- Closes the front of a vane motor in an air tool, carries the rotor's front bearing and leads air under the vanes.
- Datum: the cylinder's front face and the motor axis. Distances run forward.
- Rotor: 23.4 mm across, turning 0.04 mm from the plate at up to 12,000 rpm. Its five vane slots reach in to 4.3 mm from the axis. The shaft is 8 mm.
- Bearing: 8 × 19 × 6 mm, from 3 to 9 mm; inner ring 11.5 mm across.
- Air, up to 6.9 bar: arrives at the cylinder's face 11 mm below the axis and 9.5 mm to either side, depending on direction.
- Cylinder pin: stands out 5 mm, up to 2.9 mm thick, 14 mm below the axis and 3 mm left, seen from the front.
- Barrel: 34 mm bore with a 3.2 mm keyway at the top, from 7 mm on, which must fix the motor's angle.
- A washer presses at 14 mm with 6 kN.
- Wet air, daily oil. 4,000 a year.

The rotor's end runs almost on this plate, so the plate is cast iron, whose graphite helps when oil is short. It is turned, and the running face is lapped flat, since 0.04 mm is all the clearance there is.

The plate fills the 14 mm between cylinder and washer and passes on the clamping force through its thick rim. A 19 mm pocket takes the bearing behind a 3 mm web. A 0.4 mm relief keeps the web off the turning inner ring, and the 8.3 mm shaft hole does not touch the shaft.

Two grooves, 3.2 mm wide and 1.2 mm deep, run from the air inlets up beside the shaft. They feed air under the vanes and push them out at the start, when nothing yet throws them outward. They are mirror images, one for each direction. At least 1 mm of land separates them from the shaft hole.

A 3 mm hole clears the cylinder's pin. A 2.5 mm hole in the top of the rim, 4.4 mm deep, holds a pin that slides in the barrel's keyway.

The part in FreeCAD (millimetres):

```python
"""Front plate."""

import FreeCAD as App
import Part
from FreeCAD import Vector

PLAY = 0.04
MOTOR_D = 34
CYLINDER_LENGTH = 47
FRONT_PLATE_T = 14
PLATE_WEB = 3
PLATE_HOLE = 8.3
PLATE_RELIEF = 0.4
FRONT_BEARING = (8, 11.5, 19, 6)  # bore, inner ring, outside, width
MOTOR_PIN_D = 2.5
MOTOR_PIN_Y = 3
MOTOR_PIN_Z = -14
PLATE_PIN_HOLE, PLATE_PIN_DEPTH = 3, 6  # clears the spring pin's free 2.9
X_KEY = 17
KEY_DEPTH = 4.4
START_HOLE = (9.5, -11)
KIDNEY_W, KIDNEY_DEPTH, KIDNEY = 3.2, 1.2, [START_HOLE, (6, 4)]  # one vane's slot always lies over it
X_REAR_PLATE = 73
X_CYLINDER = X_REAR_PLATE - CYLINDER_LENGTH


def rod(d, start, end, edge=0.3):
    """The outline of a plain round with broken edges."""
    return [(d - 2 * edge, start), (d, start + edge), (d, end - edge), (d - 2 * edge, end)]


def steps(start, *rounds):
    """The outline of square steps, each given by its diameter and its end."""
    starts = [start, *[end for _, end in rounds]]
    return [row for (d, end), z in zip(rounds, starts) for row in ((d, z), (d, end))]


def plate_bore(bearing, thickness):
    """Shaft hole, relief for the inner ring and bearing pocket (H7, a push fit) of an end plate."""
    _, inner_ring, outside, _ = bearing
    return [*steps(0, (PLATE_HOLE, PLATE_WEB - PLATE_RELIEF), (inner_ring + 3, PLATE_WEB), (outside, thickness - 0.3)), (outside + 0.6, thickness)]


def half_section(outline):
    """What lies between a turned outline and its axis."""
    rows = [(0, outline[0][1]), *outline, (0, outline[-1][1]), (0, outline[0][1])]
    return Part.Face(Part.makePolygon([Vector(d / 2, 0, z) for d, z in rows]))


def turn(outline):
    return half_section(outline).revolve(Vector(0, 0, 0), Vector(0, 0, 1), 360)


def drill(start, direction, d, depth):
    """A blind hole that ends in the drill's point."""
    hole = Part.makeCylinder(d / 2, depth, start, direction)
    point = Part.makeCone(d / 2, 0, 0.3 * d, start + direction * depth, direction)
    return hole.fuse(point)


def slot(a, b, width, depth):
    """A round-ended slot between two centres, upwards from their plane."""
    along = (b - a).normalize() * (width / 2)
    side = Vector(-along.y, along.x, 0)
    outline = Part.Wire([
        Part.LineSegment(a - side, b - side).toShape(),
        Part.Arc(b - side, b + along, b + side).toShape(),
        Part.LineSegment(b + side, a + side).toShape(),
        Part.Arc(a + side, a - along, a - side).toShape(),
    ])
    return Part.Face(outline).extrude(Vector(0, 0, depth))


plate = turn(rod(MOTOR_D - PLAY, 0, FRONT_PLATE_T))
plate = plate.cut(turn(plate_bore(FRONT_BEARING, FRONT_PLATE_T)))
plate = plate.cut(drill(Vector(-MOTOR_PIN_Y, MOTOR_PIN_Z, 0), Vector(0, 0, 1), PLATE_PIN_HOLE, PLATE_PIN_DEPTH))
plate = plate.cut(drill(Vector(0, MOTOR_D / 2, X_CYLINDER - X_KEY), Vector(0, -1, 0), MOTOR_PIN_D, KEY_DEPTH))
kidney = slot(Vector(*KIDNEY[0], 0), Vector(*KIDNEY[1], 0), KIDNEY_W, KIDNEY_DEPTH)
plate = plate.cut(kidney)
plate = plate.cut(kidney.mirror(Vector(0, 0, 0), Vector(1, 0, 0)))

result = plate
Part.show(result)
```
